Design the joint by which a push rod hangs on its crank. The rod is made of cross axles, 4.8 mm across with 1.85 mm arms.

Take the crank pin's axis as the datum. An axle enters from above, from below or from both, in line, square to the pin; its end stops 4.1 mm from the pin's axis. The pin is 4.8 mm in diameter. It has a 5.5 mm collar, 0.9 mm deep, on the crank side. Its lip latches 7 mm from the crank's joint plane, which is 4 mm from the rod's centreline.

The rod pushes with up to 8 N and swings 92° on the pin. The axles must stay put by friction. At one end of the swing an identical rod runs alongside, 7.7 mm from centreline to centreline, with its pin 8.3 mm further along.

Yearly need: 400,000.

The passing rod settles the width. A pin boss of one rod faces an axle sleeve of the other, so their half widths must add up to less than 7.7 mm. A 7.7 mm boss and a 7.4 mm sleeve take 3.85 + 3.7 = 7.55 mm.

The boss is 7.8 mm thick. It has a 4.9 mm hole with a recess at both mouths, one for the pin's collar and one for its lip, so it fits either way round.

Each sleeve reaches 11.9 mm from the pin's axis and holds nearly 8 mm of axle. Its cross hole is 4.71 mm across, 0.09 mm less than the axle, so the four tips grip. About 1.3 mm of wall remains outside them.

ABS is enough for 8 N. The part is injection moulded: the two halves form the pin hole, and a slide forms each sleeve's cross hole.

The model, in FreeCAD:

```python
"""Rod connector. The pin's axis is z, and the rod runs along x, with +x upward in use."""

import math

import FreeCAD as App
import Part
from FreeCAD import Vector

PITCH = 8
BEAM_W, BEAM_T = 7.7, 7.8
DRAFT = 0.7
HOLE_D, RECESS_D, RECESS_H = 4.9, 5.7, 0.9
AXLE_D, AXLE_ARM = 4.8, 1.85  # the kit's cross axle
CROSS_GRIP = 0.09  # its hole grips the four tips, and drives by the flanks
END_PLAY = 0.1
SLEEVE_D = 7.4
X, Y, Z = Vector(1, 0, 0), Vector(0, 1, 0), Vector(0, 0, 1)
ALONG_X = App.Rotation(Y, 90)


def waisted(diameter, height, draft=DRAFT):
    """A round shape with draft both ways from its middle plane."""
    end = diameter / 2 - height / 2 * math.tan(math.radians(draft))
    half = Part.makeCone(diameter / 2, end, height / 2)
    return half.fuse(half.mirror(Vector(), Z)).removeSplitter()


def cross(diameter, arm):
    r, a = diameter / 2, arm / 2
    tip = math.sqrt(r**2 - a**2)
    edges = []
    for angle in (0, 90, 180, 270):
        turn = App.Rotation(Z, angle)
        p = [turn.multVec(Vector(x, y, 0)) for x, y in [(tip, -a), (r, 0), (tip, a), (a, a), (a, tip)]]
        edges += [
            Part.Arc(p[0], p[1], p[2]).toShape(),
            Part.LineSegment(p[2], p[3]).toShape(),
            Part.LineSegment(p[3], p[4]).toShape(),
        ]
    return Part.Face(Part.Wire(edges))


def pin_hole():
    """The kit's pin hole along z, with a recess at both mouths."""
    mouth, floor = BEAM_T / 2 + 0.2, BEAM_T / 2 - RECESS_H
    flare = HOLE_D / 2 + floor * math.tan(math.radians(DRAFT))
    bore = Part.makeCone(HOLE_D / 2, flare, floor)
    recess = Part.makeCone(RECESS_D / 2 - 0.015, RECESS_D / 2, mouth - floor, Vector(0, 0, floor))
    half = bore.fuse(recess)
    return half.fuse(half.mirror(Vector(), Z)).removeSplitter()


def cross_hole(length=PITCH):
    profile = cross(AXLE_D - CROSS_GRIP, AXLE_ARM)
    return profile.translated(Vector(0, 0, -length / 2)).extrude(Vector(0, 0, length))


def angle_connector(*angles):
    """A pin hole along z, and a sleeve for an axle at each angle."""
    part = waisted(BEAM_W, BEAM_T)
    for angle in angles:
        sleeve = App.Placement(Vector(), App.Rotation(Z, angle) * ALONG_X)
        tube = Part.makeCylinder(SLEEVE_D / 2, 1.5 * PITCH - END_PLAY)
        hole = cross_hole().translated(Vector(0, 0, PITCH))
        part = part.fuse(tube.transformed(sleeve.toMatrix())).removeSplitter()
        part = part.cut(hole.transformed(sleeve.toMatrix()))
    return part.cut(pin_hole()).removeSplitter()


result = angle_connector(0, 180)
Part.show(result)
```
